On a stage lift, five leads of 6 to 12 mm hang in one loop between a fixed clamp and a platform that moves 1,140 mm up and down, and this piece must keep the loop away from a scissor linkage whose pins pass 16 mm inside the outer face of a 60 mm steel rail. The piece is carried by that outer face alone. Measured from the face and the rail's underside, the leads hang 40 to 100 mm out, the two legs of the loop are 170 mm apart, and the fixed clamp sits 640 mm up on a pad 40 mm high, with its leads 16 mm from the surface that carries it. With the platform down, the moving clamp and its post reach down to 585 mm above the underside; they lie 10 to 130 mm out, and extend 41 mm past the moving leg, on the side away from the fixed one. One piece is needed a year, for a dry hall.

The loop needs a wall toward the scissor and one on each side, and must stay open outward so that the leads can be laid in. That is a channel. Channel this wide and thin isn't stocked, so I fold it from 2 mm S235 sheet, 240 × 120 outside, and weld its back to the rail.

Inside it is 236 mm wide. The fixed leg hangs 16 mm from one side and the moving leg 170 mm further on, which leaves about 50 mm to the other side. The loop can swing there, but with the platform down the moving clamp's post dips 75 mm into the channel and takes 41 mm of that room. It passes the side with about 9 mm to spare, and the clamp's pad passes the back with 8 mm, so the channel must be welded on square to the rail. The sides reach 120 mm out, 20 mm past the outermost lead.

The length of 660 mm runs from the rail's underside to the top edge of the clamp's pad, so one side of the channel carries the clamp and no extra post is needed. Both ends stay open: the leads enter at the top, and the loop can sink out at the bottom. The load is only the weight of the leads, so 2 mm sheet thickness is enough.

The model, in CadQuery:

```python
"""Cable trough. It lies along x, which points up once fitted: its middle is at x = 0, and the rail's underside at x = -330.
Its back lies on the rail's face at z = 0, and +z points outward. The bends are drawn sharp."""

import cadquery as cq

w, h, wall = 240, 120, 2
length = 660

result = (
    cq.Workplane("XY")
    .box(length, w, h, centered=(True, True, False))
    .cut(
        cq.Workplane("XY", origin=(0, 0, wall))
        .box(length, w - 2 * wall, h, centered=(True, True, False))
    )
)
```
